- Carries the electronics in a robot's chest, on both faces, and ties the torso's two side plates together.
- Datum: mid-plane x = 0; z from the waist's axis.
- Side plates: inner faces 270.1 apart, with M4 clearance holes at z 80, 160 and 240, 8 mm behind their front edges.
- Front, M4 lugs 3 thick: computer at x ±91, z 215; converter at x −100 and −4, z 112; motion sensor at x 32 and 84, z 112.
- Rear: brake resistor unit, M4 at x ±61, z 112. Power board, M3 at (±95, 245), (±30, 245), (±95, 204), (±55, 165).
- Leads cross from face to face near x ±115, z 175 to 225.
- About 2 kg of units, 45 W from the computer; the brake resistor unit is rated 300 W, and 2.9 kW for 2 s; 4 a year.

A flat plate does both jobs. Stock 6061-T6 of 7.94 mm is thick enough to take M4 threads in its edges, with 2 mm of metal on each side, so the side plates screw straight on without angles. It also spreads the computer's heat. A full burst of the brake resistor, 2.9 kW for 2 s, is 5.8 kJ and warms the plate's 1.07 kg by 6 °C at most. At a steady 300 W the plate would gain up to 19 °C a minute, so the control must slow the robot before the computer gets too hot.

The plate is 207 mm high, from z = 68 to 275. The units' holes are tapped right through. An M4 × 10 screw under a 3 mm lug goes 7 mm deep and stays below the far face, so units can sit back to back.

Two slots of 14 × 56 mm at x = ±115 pass the leads beside the computer. A window of 110 × 42 mm behind it saves about 0.1 kg. The profile, windows and face threads are milled in one clamping, and the edge threads follow with the plate on end.

The model, in CadQuery:

```python
"""Tray."""

import math
import cadquery as cq

PITCH = {3: 0.5, 4: 0.7, 5: 0.8, 6: 1.0, 8: 1.25, 10: 1.5}
TAP_DRILL = {3: 2.5, 4: 3.3, 5: 4.2, 6: 5.0, 8: 6.8, 10: 8.5}
JOINT_SEAT = -27
PITCH_OUTPUT_X = 170
SIDE_T = 7.94
TRAY_T = 7.94
SIDE_OUT = PITCH_OUTPUT_X + JOINT_SEAT
SIDE_IN = SIDE_OUT - SIDE_T
FRAME_FRONT = -72
TRAY_SCREWS = [(FRAME_FRONT + 8, z) for z in (80, 160, 240)]


def tapped(size, depth):
    """A blind thread along x; under it the tap drill runs on for two and a half pitches."""
    core, deep = TAP_DRILL[size] / 2, depth + 2.5 * PITCH[size]
    tip = deep + core / math.tan(math.radians(59))
    return (
        cq.Workplane("XY")
        .polyline([(0, 0), (0, size / 2), (depth, size / 2), (depth, core), (deep, core), (tip, 0)])
        .close()
        .revolve(360, (0, 0, 0), (1, 0, 0))
    )


# electronic units on a torso plate: x, z, w
COMPUTER, CONVERTER, IMU = (0, 215, 170), (-52, 112, 84), (58, 112, 40)
BRAKE_CHOPPER = (0, 112, 110)
POWER_BOARD_Z = 205
POWER_BOARD_HOLES = [(s * x, y) for x, y in ((95, -40), (30, -40), (95, 1), (55, 40)) for s in (-1, 1)]
TRAY_Y = FRAME_FRONT + 8 - TRAY_T / 2


def lugs(*units):
    return [(x + s * (w + 12) / 2, z) for x, z, w in units for s in (-1, 1)]


front = cq.Workplane("XZ", origin=(0, TRAY_Y, 0))

# windows and cable ways
window = front.center(0, 205).rect(110, 42).extrude(-TRAY_T).edges("|Y").fillet(10)
cable_ways = front.pushPoints([(-115, 200), (115, 200)]).rect(14, 56).extrude(-TRAY_T).edges("|Y").fillet(6)

tray = (
    front.center(0, (68 + 275) / 2)
    .rect(2 * SIDE_IN, 275 - 68)
    .extrude(-TRAY_T)
    .cut(window)
    .cut(cable_ways)
)
tray = (
    tray.copyWorkplane(front)
    .pushPoints(lugs(COMPUTER, CONVERTER, IMU, BRAKE_CHOPPER))
    .circle(4 / 2)
    .cutBlind(-TRAY_T)
    .pushPoints([(x, POWER_BOARD_Z - y) for x, y in POWER_BOARD_HOLES])
    .circle(3 / 2)
    .cutBlind(-TRAY_T)
)

for y, z in TRAY_SCREWS:
    thread = tapped(4, 10).translate((-SIDE_IN, y, z))
    tray = tray.cut(thread).cut(thread.mirror("YZ"))

result = tray
```
